One board flies a small quadcopter: it carries the flight processor and four motor controllers, and takes up to 30 A from a 15.2 V pack. It is held at the corners of a 25.5 mm square by M2 screws in silicone grommets that need 3 mm holes. Measured from its centre, motors stand 55 mm away beyond the middle of each side and send three wires each, 1.5 mm thick; the two battery wires, 2.3 mm thick, and two capacitor wires arrive on the -x side, and seven thin signal wires come in at the edges. A heat sink covers the middle out to 12.4 mm on the -x side, and the battery joints must be soldered safely clear of it. The yearly need is 20.

The grommet holes set the size. With 3.75 mm from each hole's centre to the edge, the board is 33 mm square, and its corners are rounded about the same centres. It is 1.6 mm FR4, etched and reflowed by a board maker.

Each motor gets a row of three 1.3 mm holes at the side that faces it, 14.9 mm from the centre and 3.2 mm apart, so its wires come in side by side and don't cross.

The battery wires are the thick ones, and a short between them would be fed by the whole pack. They get a tab that stands out 4.5 mm on the -x side. There the two 2.2 mm holes are 8.3 mm apart, and their edges are over 5 mm from the heat sink. The capacitor's holes lie between them, on the shortest path to the supply. The seven signal wires have 0.7 mm holes along two edges.

The part in CadQuery (millimetres):

```python
"""Controller board."""

import cadquery as cq

BOARD, BOARD_T, BOARD_PITCH, BOARD_HOLE = 33, 1.6, 25.5, 3  # 25.5 x 25.5 all-in-one pattern
PHASE_PAD_R, PHASE_PADS, PHASE_HOLE = 14.9, (1.5, 4.7, 7.9), 1.3
TAB, TAB_ROUND = 4.5, 1  # the battery's pads stand out on a tab, wide apart and clear of the heat sink
BATTERY_PADS, BATTERY_HOLE = [(-18.8, y) for y in (2.2, 10.5)], 2.2
CAP_PADS, CAP_HOLE = [(-19.8, y) for y in (4.5, 8.2)], 0.9
RADIO_PADS = [(x, -15.2) for x in (3.4, 5.3, 7.2, 9.1)]
STRIP_PADS = [(15.2, y) for y in (-4.4, -6.3, -8.2)]
SIGNAL_HOLE = 0.7


def phase_pads(motor):
    """The three pads of a motor on the controller; motors count anticlockwise, seen from above, from the one on the +x side."""
    way = 1 if motor < 2 else -1
    return [(way * PHASE_PAD_R, way * d) if motor % 2 == 0 else (way * d, way * PHASE_PAD_R) for d in PHASE_PADS]


tab = (
    cq.Workplane("XY")
    .box(BOARD / 2 + TAB, BOARD_PITCH / 2, BOARD_T, centered=False)
    .translate((-BOARD / 2 - TAB, 0, 0))
)
board = (
    cq.Workplane("XY")
    .box(BOARD, BOARD, BOARD_T, centered=(True, True, False))
    .edges("|Z")
    .fillet((BOARD - BOARD_PITCH) / 2)
    .union(tab)
    .edges("|Z")
    .filter(lambda e: e.Center().x < 0.1 - BOARD / 2 and e.Center().y > -1)
    .fillet(TAB_ROUND)
    .faces(">Z")
    .workplane(origin=(0, 0, BOARD_T))
    .rarray(BOARD_PITCH, BOARD_PITCH, 2, 2)
    .hole(BOARD_HOLE)
)
for places, d in (([p for m in range(4) for p in phase_pads(m)], PHASE_HOLE), (BATTERY_PADS, BATTERY_HOLE), (CAP_PADS, CAP_HOLE), (RADIO_PADS + STRIP_PADS, SIGNAL_HOLE)):
    board = board.faces(">Z").workplane(origin=(0, 0, BOARD_T)).pushPoints(places).hole(d)

result = board
```
